- A small captive tommy bar for a clamping nut on a vise.
- Datum: the nut's axis.
- The nut is 14 mm in diameter. Its cross hole is 6.2 mm, with 90 degree countersinks 8.2 mm wide at both mouths.
- A raised rim on the vise's body stands 10 mm from the axis on one side, so with the bar slid across, its near end must stay inside that.
- It turns only half a turn before meeting the vise's barrel, and is then slid through.
- It should give 4.5 N m from a 100 N push, and must never fall out.
- Handled daily, in the damp.
- 40,000 a year.

The push needs about 45 mm of lever on one side, and almost nothing on the other. A 6 mm bar, 58 mm between its heads, slides 23 mm each way. Slid across, its long end reaches 54 mm from the axis, enough for the fingers to press at 45 mm. The short end stops at 7.9 mm, clear of the rim.

The heads are 7.6 mm wide, too large for the 6.2 mm hole, and 2 mm long. Their undersides are 45 degree cones that sink into the nut's countersinks. Their outer edges are rounded by 0.6 mm for the fingers.

At 4.5 N m the bending stress is at most 212 MPa. Cold-heading steel 23MnB4 carries that and stays soft enough to form. One head is made in the header. The other is upset once the bar is in its nut, which makes it captive without a further piece. The bar is zinc plated, as this steel would rust in the damp if left bare.

The model, in CadQuery:

```python
"""Lock bar, drawn along z; with the bar centred, the nut's axis crosses it squarely at z = 0."""

import cadquery as cq

LOCK_BAR_D = 6
LOCK_BAR_L = 58
LOCK_END_D = 7.6
LOCK_END_L = 2

r, head, end = LOCK_BAR_D / 2, LOCK_END_D / 2, LOCK_BAR_L / 2
bar = (
    cq.Workplane("XZ")
    .polyline([
        (0, -end - LOCK_END_L),
        (head, -end - LOCK_END_L),
        (head, -end - head + r),
        (r, -end),
        (r, end),
        (head, end + head - r),
        (head, end + LOCK_END_L),
        (0, end + LOCK_END_L),
    ])
    .close()
    .revolve(360, (0, 0, 0), (0, 1, 0))
    .faces("<Z or >Z")
    .edges()
    .fillet(0.6)
)

result = bar
```
